The head of a guide robot pans 60° each way on a hollow shaft, driven by a steel pinion of 26 teeth, module 1, 31 mm from the shaft's axis. Design the gear that goes on the shaft's lower end. That end is 25 mm in diameter with a 13 mm bore for cables, and has three M3 threads on a 19 mm circle. Heights run from the shaft's end face: the pinion's teeth lie 3 to 11 mm below it, a bearing's inner ring, 28.8 mm outside, begins 2 mm above it and must keep 0.15 mm of play, and a plate lies 15 mm below. Two lugs stand 44 mm apart round the gear, and above the end face there is a 32 mm bore. The pinion gives at most 1 N m, indoors and with little grease. 50 a year.

The centre distance settles the teeth: 2 × 31 − 26 = 36, which makes the gear 38 mm over the tips and leaves 3 mm to each lug. The pinion pushes with 1 / 0.013 = 77 N; on an 8 mm face that is about 25 MPa at the tooth's root. Brass carries this easily and runs well on a steel pinion with little grease.

A boss, 28.5 mm across, rises 1.85 mm past the shaft's end. Its 25.02 mm recess centres the gear on the shaft, and its rim stops 0.15 mm under the bearing's inner ring without touching the outer one. The boss is smaller than the tooth roots, so the hob runs out freely.

Blank, recess and 13 mm bore are turned, three 3.4 mm screw holes are drilled, and the teeth are hobbed 0.1 mm thin for backlash.

The part in CadQuery (millimetres):

```python
"""Pan gear. Its z runs up from its lower face, 11 mm below the shaft's end face.
HOUSING_LOW, SEAT_Z and GEAR_Z are the heights of end face, bearing and lower face in the robot's neck."""

from math import acos, cos, degrees, pi, radians, sin, tan
import cadquery as cq

CLEAR = {2.5: 2.9, 3: 3.4, 4: 4.5, 5: 5.5, 6: 6.6, 8: 9}  # ISO 273 medium
B6805 = (25, 37, 7, 28.8)
HOUSING_LOW = 160
SEAT_Z = 162
PAN_BORE = 13
PAN_FLOAT = 0.15
GEAR_PCD = 19
MODULE = 1
GEAR_TEETH = 36
GEAR_Z = 149
GEAR_W = 8
BACKLASH = 0.1
GEAR_RECESS = B6805[0] + 0.02


def polar(r, angle):
    return r * cos(radians(angle)), r * sin(radians(angle))


def gear_teeth(teeth):
    """An involute spur gear of 20 degrees, with a tooth on +x."""
    pitch_r, pressure = MODULE * teeth / 2, radians(20)
    base, tip, root = pitch_r * cos(pressure), pitch_r + MODULE, pitch_r - 1.25 * MODULE
    involute = lambda r: tan(acos(min(base / r, 1))) - acos(min(base / r, 1))
    half = lambda r: degrees((pi * MODULE / 2 - BACKLASH) / (2 * pitch_r) + involute(pitch_r) - involute(r))
    flank = pitch_r - 0.1 * MODULE
    gear = cq.Workplane("XY").moveTo(*polar(root, -half(root)))
    for k in range(teeth):
        at = 360 * k / teeth
        gear = (
            gear.threePointArc(polar(flank, at - half(flank)), polar(tip, at - half(tip)))
            .threePointArc(polar(tip, at), polar(tip, at + half(tip)))
            .threePointArc(polar(flank, at + half(flank)), polar(root, at + half(root)))
            .threePointArc(polar(root, at + 180 / teeth), polar(root, at + 360 / teeth - half(root)))
        )
    return gear.close()


SHOULDER_D = 28.5  # smaller than the bearing's inner ring, so it can't touch the outer one
GEAR_H = SEAT_Z - PAN_FLOAT - GEAR_Z

shoulder = cq.Workplane("XY").workplane(offset=GEAR_W).circle(SHOULDER_D / 2).extrude(GEAR_H - GEAR_W)
recess = (
    cq.Workplane("XY")
    .workplane(offset=HOUSING_LOW - GEAR_Z)
    .circle(GEAR_RECESS / 2)
    .extrude(GEAR_H - (HOUSING_LOW - GEAR_Z))
)
bore = cq.Workplane("XY").circle(PAN_BORE / 2).extrude(GEAR_H)
screws = (
    cq.Workplane("XY")
    .polarArray(GEAR_PCD / 2, 0, 360, 3)
    .circle(CLEAR[3] / 2)
    .extrude(HOUSING_LOW - GEAR_Z)
)

result = gear_teeth(GEAR_TEETH).extrude(GEAR_W).union(shoulder).cut(recess).cut(bore).cut(screws)
```
